Design the plate that carries the work stations of a tube-handling cell, 25 a year, under a thin watertight cover that must lie flat on it. With x from the cell's middle and y from its front face, it rests on slotted 45 mm profiles at y 22.5 and x ±330, between posts at x ±655 and within y 0 to 455, and a robot may press with 180 N on any nest or stud. It takes four nests at x -395 and -250, y 145 and 320 (M5 at ±49, ±70); a 110 mm square chute passing through at (-535, 225) (M5 at ±66); brackets (M5 at x ±18, y 117 and 400); M8 studs at (131, 255), (539, 295) and (0, 275); M6 screws from below at x ±150 and ±500, y 362.5; and M16 cable glands at (-45, 425) and (60, 85).

The stations must keep their taught positions, so I want one stiff plate with every thread in it. It is 6061-T6, 15 mm thick, routed to 1,306 x 451 mm and drilled in a jig. That leaves 2 mm to each post.

The worst place for the robot's push is the outermost stud, 209 mm beyond a bearer. On the two bearers alone, 660 mm apart, the plate sinks there by 180 x 209² x 869 / (3 x 69,000 x 126,800), about 0.3 mm. The thickness also gives an M5 screw three diameters of thread, so no inserts are needed.

Seven M8 screws hold it to nuts in the profile slots. They are countersunk so that the cover lies flat. The chute passes through a 112 mm square opening, with 1 mm clearance on each side. The plate weighs about 23 kg, which two people can slide in from the front.

The model, in CadQuery:

```python
"""Deck."""

import cadquery as cq

CELL_W = 1400
P = 45  # module of the slotted profile
INNER_X = CELL_W / 2 - P  # inner faces of the posts
FRONT_Y = P / 2
BEARER_X = 330
SHELF_Y = (400, 690)
BULKHEAD_Y = SHELF_Y[0] - P / 2
BULKHEAD_DECK_X = (-500, -150, 150, 500)
DECK_T = 15
DECK_D = 452
DECK_HALF = INNER_X - 2
DECK_SCREWS = [(x, FRONT_Y) for x in (-500, 0, 500)] + [(s * BEARER_X, y) for s in (-1, 1) for y in (230, 425)]
TRAY_AT = (335, 255)
TRAY_END_X = 204
TRAY_KEY = 40
TRAY_PINS = [(-TRAY_END_X, 0), (TRAY_END_X, TRAY_KEY)]  # one is offset, so that the tray goes in one way only
NEST_SCREWS = (49, 70)
TIP_NESTS, PLATE_NESTS = [(-395, 145), (-395, 320)], [(-250, 145), (-250, 320)]
CHUTE_AT = (-535, 225)
CHUTE = 110
CHUTE_SCREW = 66
CLAMP_AT = (0, 275)
STAND_FOOT = (30, 18)
CLAMP_REACH = 95
READER_Y = CLAMP_AT[1] - 128  # it looks at the tube from the front, between the jaws, while the gripper turns it
CLAMP_GLAND, READER_GLAND = (-45, 425), (60, 85)
CLEAR = {2.5: 2.9, 3: 3.4, 4: 4.5, 5: 5.5, 6: 6.6, 8: 9, 10: 11}


def corners(dx, dy, x=0, y=0):
    return [(x + a * dx, y + b * dy) for a in (-1, 1) for b in (-1, 1)]


BULKHEAD_DECK_SCREWS = [(x, BULKHEAD_Y - 15) for x in BULKHEAD_DECK_X]
STAND_SCREWS = [(CLAMP_AT[0] + s * STAND_FOOT[1], y) for y in (CLAMP_AT[1] + CLAMP_REACH + STAND_FOOT[0], READER_Y - STAND_FOOT[0]) for s in (-1, 1)]
STATION_SCREWS = [p for x, y in TIP_NESTS + PLATE_NESTS for p in corners(*NEST_SCREWS, x, y)] + corners(CHUTE_SCREW, CHUTE_SCREW, *CHUTE_AT) + STAND_SCREWS
STATION_STUDS = [(TRAY_AT[0] + x, TRAY_AT[1] + y) for x, y in TRAY_PINS] + [CLAMP_AT]
DECK_TAPS = {5: STATION_SCREWS, 6: BULKHEAD_DECK_SCREWS, 8: STATION_STUDS, 16: [CLAMP_GLAND, READER_GLAND]}

chute_opening = (
    cq.Workplane("XY")
    .box(CHUTE + 2, CHUTE + 2, DECK_T, centered=(True, True, False))
    .edges("|Z")
    .fillet(6.5)
    .translate((*CHUTE_AT, 0))
)

deck = (
    cq.Workplane("XY")
    .box(2 * DECK_HALF, DECK_D - 1, DECK_T, centered=(True, False, False))
    .edges("|Z")
    .fillet(3)
    .translate((0, 1, 0))
    .cut(chute_opening)
    .faces(">Z")
    .workplane(origin=(0, 0, DECK_T))
    .pushPoints(DECK_SCREWS)
    .cskHole(CLEAR[8], 18.2, 90)
)

# a thread is drawn at its major diameter
for size, points in DECK_TAPS.items():
    deck = deck.faces(">Z").workplane(origin=(0, 0, DECK_T)).pushPoints(points).hole(size)

result = deck
```
